A piston with 40 mm lip seals and an acetal guide ring runs in this barrel, the pressure wall of an air cylinder on a printing press. A cap closes each end with a 39.9 mm spigot, 6 mm long, whose O-ring lies 1.8 to 4.5 mm in from the barrel's end. Stop rings on the caps reach 8.5 mm in from each end; between them the 20 mm piston needs 25 mm of stroke. Four tie rods, 5.3 mm thick and 29.7 mm from the axis, run outside and squeeze the barrel between the caps with 21.7 kN in all. Pressure is 10 bar, 15 at proof, and the air is unoiled. We need 1,500 a year.

The running surface matters most, and it can be bought: 6063-T6 cylinder tube, 40 x 45 mm, comes honed and hard anodised. Only the ends are cut, so the bore stays as sold.

The length is 25 + 20 + 2 × 8.5 = 62 mm. The 2.5 mm wall sees 1.5 × 40 / (2 × 2.5) = 12 MPa at proof, so clamping is the harder load. Each end bears on a ring from 41.1 to 44.6 mm, about 236 mm², which gives 21,700 / 236 = 92 MPa. That is why the outer edge is broken by only 0.2 mm.

A 20° lead-in, 1.5 mm long, lets the seals enter uncut. It ends before the O-ring's place at 1.8 mm, so the ring seals on the full bore. The 45 mm outside leaves 4.5 mm to the tie rods.

CAD program (FreeCAD, mm):

```python
"""Barrel."""

import math

import FreeCAD as App
import Part
from FreeCAD import Vector

BORE = 40
SEAT_EDGE = 0.2
LEAD, LEAD_ANGLE = 1.5, 20  # lead-ins that a seal passes
LEAD_SLOPE = math.tan(math.radians(LEAD_ANGLE))
LEAD_RISE = LEAD * LEAD_SLOPE
BARREL_D, BARREL_L = 45, 62

profile = [
    (BORE / 2 + LEAD_RISE, 0),
    (BARREL_D / 2 - SEAT_EDGE, 0),
    (BARREL_D / 2, SEAT_EDGE),
    (BARREL_D / 2, BARREL_L - SEAT_EDGE),
    (BARREL_D / 2 - SEAT_EDGE, BARREL_L),
    (BORE / 2 + LEAD_RISE, BARREL_L),
    (BORE / 2, BARREL_L - LEAD),
    (BORE / 2, LEAD),
]
wire = Part.makePolygon([Vector(r, 0, z) for r, z in profile + profile[:1]])
barrel = Part.Face(wire).revolve(Vector(0, 0, 0), Vector(0, 0, 1), 360)

result = barrel
Part.show(result)
```
